A camera head rolls on a fore-and-aft shaft. You design the support for the shaft's rear end, which also holds the roll motor.

Datum is the shaft's axis, seen from the front, with plus x to the right. The support stands on a platform 13 mm below the axis, with room there from x = -30 to 17. Two 3 mm dowels stand 3.5 mm out of the platform at x = -8 and 8, and two M3 screws come 6 mm up out of it at x = -13.5 and 13.5, all of them 3 mm behind the motor's face.

The bearing is 10 x 19 x 5 mm with a flange 21 x 1 mm. A gear turns 1 mm behind the support, so nothing but the stop may project there. The motor lies in front, at x = -29.9 and 13.9 mm above the axis: 14 mm pilot, three M2 on a 19 mm circle. The gear's teeth start 7 mm behind the motor's face. A slot in the gear, at 20 mm radius, needs a fixed 4 mm pin at x = -20.

A hand on one eye can put up to about 400 N on the bearing or the pin. Two a year.

The gear starts 7 mm behind the motor's face and needs 1 mm of air, which makes the support 6 mm thick. That suits a single plate of 6061, milled with all its bores in one setting, so the 33 mm between shaft and motor comes from the machine.

The bearing goes in from behind. Its flange lies in a counterbore 1 mm deep, flush with the rear face, and takes the place of a shoulder. The motor's pilot bore is 14 mm, and its screw heads sink 2 mm into the rear face. The stop pin is pressed through the plate.

The outline spans from the foot round the motor's corner with a 13 mm radius. The foot has two M3 threads at x = -13.5 and 13.5. One dowel enters a round hole, the other a slot 4 mm long that takes up the scatter in their distance. Both are only 4 mm deep, because the bearing's bore passes about 1.5 mm above them.

The model, in OpenSCAD:

```openscad
// Rear block. x is the brief's, y runs to the rear and z up; the shaft's axis lies at z = 30, the front face at y = 38.

$fn = 96;
eps = 0.01;

ROLL_HEIGHT = 30;  // the shaft's axis above the origin
PLATE = 6;
LEAD_IN = 0.3;
M3_PITCH = 0.5;
M2_CLEARANCE = 2.2;
DOWEL_D = 3;
DOWEL_SLOT_L = 4;  // one dowel of each pair stands in a slot, which takes up the scatter of their distance
LIGHT_STOP_D = 4;
TIGHT = 0.02;  // grip of a bore on a dowel, P7
SNUG = 0.01;  // and on a bearing, M7
M3_DEPTH = 7.5;  // of a blind thread
JOINT_BEARING = [10, 19, 5, 21, 1];  // F6800
MODULE = 0.6;
PINION_TEETH = 20;
ROLL_TEETH = 90;
GEARMOTOR_PILOT = 14;
GEARMOTOR_BOLT_R = 9.5;

function polar(radius, angle, centre = [0, 0]) = centre + radius * [cos(angle), sin(angle)];
function pitch_radius(teeth) = MODULE * teeth / 2;
function centre_distance(teeth) = pitch_radius(teeth) + pitch_radius(PINION_TEETH);

MOTOR_BOSS_R = 15;
PAN_GEAR_TOP = 10;
PLATFORM_UNDER = PAN_GEAR_TOP + 1;
PLATFORM_TOP = PLATFORM_UNDER + PLATE;
ROLL_MESH = 155;
REAR_BLOCK_Y = 38;  // front face
BLOCK_HALF = 17;
BLOCK_R = 13;
PLATFORM_LEFT = -35;
PLATFORM_CORNER = 5;
BLOCK_SCREW_X = 13.5;
BLOCK_DOWEL_X = 8;
ROLL_MOTOR_AT = polar(centre_distance(ROLL_TEETH), ROLL_MESH, [0, ROLL_HEIGHT]);
ROLL_STOP_R = 20;
BLOCK_DOWEL_L = 3.5;

// Places on a face, each with its z pointing out of the face.
module on_underside(x)
    translate([x, REAR_BLOCK_Y + PLATE / 2, PLATFORM_TOP]) rotate([180, 0, 0]) children();

module on_rear(x, z)
    translate([x, REAR_BLOCK_Y + PLATE, z]) rotate([-90, 0, 0]) children();

// All holes go down from z = 0.
module drilled(d, depth, point = false)
    rotate_extrude()
        polygon([
            [0, eps],
            [d / 2, eps],
            [d / 2, -depth],
            [0, -depth - (point ? 0.3 * d : 0)]
        ]);

module countersunk(d, mouth) {
    h = (mouth - d) / 2;
    translate([0, 0, -h]) cylinder(h = h + eps, r1 = d / 2, r2 = mouth / 2 + eps);
}

module pilot_bore(d, depth) {
    drilled(d, depth);
    countersunk(d, d + 2 * LEAD_IN);
}

module tapped_hole(thread, pitch, depth) {
    drilled(thread, depth);
    drilled(thread - pitch, depth + 2 * pitch, point = true);
}

module dowel_hole(depth, d = DOWEL_D) {
    pilot_bore(d, depth);
    drilled(d - 0.2, depth + 0.6, point = true);
}

module slotted()
    hull()
        for (s = [-1, 1])
            translate([s * (DOWEL_SLOT_L - DOWEL_D) / 2, 0, 0]) children();

module dowel_slot(depth) {
    slotted() drilled(DOWEL_D, depth);
    slotted() countersunk(DOWEL_D, DOWEL_D + 2 * LEAD_IN);
}

// A bore for a flanged bearing, which lies flush in its counterbore.
module bearing_seat(depth, bearing = JOINT_BEARING) {
    drilled(bearing[3] + 0.2, bearing[4]);
    translate([0, 0, -bearing[4]])
        pilot_bore(bearing[1] - SNUG, depth - bearing[4] + eps);
}

// Pilot and screw holes of a 22 mm planetary gearhead.
module gearmotor_seat() {
    rotate([180, 0, 0]) pilot_bore(GEARMOTOR_PILOT, PLATE + eps);
    for (k = [0 : 2])
        rotate(120 * k) translate([GEARMOTOR_BOLT_R, 0, PLATE]) {
            drilled(M2_CLEARANCE, PLATE + eps);
            drilled(4.2, 2);
        }
}

module outline()
    hull() {
        polygon([
            [PLATFORM_LEFT + PLATFORM_CORNER, PLATFORM_TOP],
            [BLOCK_HALF, PLATFORM_TOP],
            [BLOCK_HALF, ROLL_HEIGHT + BLOCK_R]
        ]);
        translate(ROLL_MOTOR_AT) circle(MOTOR_BOSS_R - 2);
    }

difference() {
    translate([0, REAR_BLOCK_Y + PLATE, 0]) rotate([90, 0, 0])
        linear_extrude(PLATE) outline();

    for (s = [-1, 1])
        on_underside(s * BLOCK_SCREW_X) tapped_hole(3, M3_PITCH, M3_DEPTH);

    // Two dowels that are tight in the mating piece: one in a reamed hole, the other in a slot that points at it.
    on_underside(-BLOCK_DOWEL_X) dowel_slot(BLOCK_DOWEL_L + 0.5);
    on_underside(BLOCK_DOWEL_X) dowel_hole(BLOCK_DOWEL_L + 0.5);

    on_rear(0, ROLL_HEIGHT) bearing_seat(PLATE);

    translate([ROLL_MOTOR_AT[0], REAR_BLOCK_Y, ROLL_MOTOR_AT[1]])
        rotate([-90, 0, 0]) rotate(-ROLL_MESH) gearmotor_seat();

    on_rear(-ROLL_STOP_R, ROLL_HEIGHT) pilot_bore(LIGHT_STOP_D - TIGHT, PLATE + eps);
}
```
